At each end of a field rover's front axle, one part joins two beam bars, holds the wheel's fixed axle and carries a brake calliper.

Positions from the axle's centre, in mm:
- Bars: 50 high, 8 thick, 78 apart inside, centred on the axle. They end on the inboard face.
- Axle: M20 with two upright flats 16 apart, clamped by a nut between the bars.
- Calliper: two M6 screws, 43 above the centre, 25 and 76 to one side.
- The same part serves left and right; the calliper may be ahead of one wheel and behind the other.
- Motor torque 100 N m on the axle; wheel load up to 1,570 N, 72 outboard.
- Mud and stones.

Yearly need: 20.

Torque on the axle's flats decides the thickness. The tightened nut carries most of it by friction, but I size the flats as if it had worked loose. Then 100 N m acts over an arm of about 8 mm, so 12.5 kN presses on 6 mm of each flat. In a 10 mm plate that is about 210 MPa on average; in 6 mm it would be about 350 MPa, the yield of S355.

The body is 50 × 94 mm and covers the ends of both bars, which are welded to it. From one upper corner an ear rises to the calliper, with about 10 mm from hole centres to the edges.

The axle hole is round with two flats, 0.3 mm wider than the axle. It is laser-cut with the outline, and the calliper's 6.6 mm holes are drilled. Turned half round, the same plate fits the other wheel, with the calliper then on the other side of the axle. It is tumbled, welded in and zinc-plated.

The model, in build123d:

```python
"""Wheel plate. Closes the beam and carries a wheel's axle and its calliper; its x is up."""

from build123d import *

AXLE_FLATS = 16
CARRIER_PLATE = 10
CALLIPER_UP = 43
CALLIPER_HOLES = [(CALLIPER_UP, -25), (CALLIPER_UP, -76)]  # IS 2000 front mount: 51 apart, 49.7 and 87.3 from the axle
BAR_T, BAR_H, BAR_GAP = 8, 50, 78


def shape(points, radius=0):
    """A polygon; radius rounds all its corners, and a third number rounds that corner alone."""
    with BuildSketch(mode=Mode.PRIVATE) as s:
        flat = [p[:2] for p in points]
        turn = sum(a[0] * b[1] - a[1] * b[0] for a, b in zip(flat, flat[1:] + flat[:1]))
        Polygon(*(flat if turn > 0 else flat[::-1]), align=None)
        for x, y, *r in points:
            if r or radius:
                fillet(s.vertices().sort_by_distance((x, y, 0))[0], r[0] if r else radius)
    return s.sketch


def panel(x0, x1, y0, y1, radius=2):
    return shape([(x0, y0), (x1, y0), (x1, y1), (x0, y1)], radius)


def window(x, y, length, width, radius=1):
    return panel(x - length / 2, x + length / 2, y - width / 2, y + width / 2, radius)


def plate(outline, thickness, holes=(), cuts=()):
    """A flat piece on z = 0 with round holes (x, y, d) and other cut-outs."""
    with BuildPart() as p:
        with BuildSketch():
            add(outline)
            for x, y, d in holes:
                with Locations((x, y)):
                    Circle(d / 2, mode=Mode.SUBTRACT)
            for cut in cuts:
                add(cut, mode=Mode.SUBTRACT)
        extrude(amount=thickness)
    return p.part


def axle_hole():
    return Face(Wire.make_circle(10.15)) & window(0, 0, 30, AXLE_FLATS + 0.3, 0)


half, low, ((up, near), (_, far)) = BAR_GAP / 2 + BAR_T, BAR_H / 2, CALLIPER_HOLES
outline = shape([(-low, -half), (low, -half), (up - 9, far - 10, 8), (up + 10, far - 10, 8), (up + 10, near + 10, 8), (low, 20), (low, half), (-low, half)])

result = plate(outline, CARRIER_PLATE, [(*p, 6.6) for p in CALLIPER_HOLES], [axle_hole()])
```
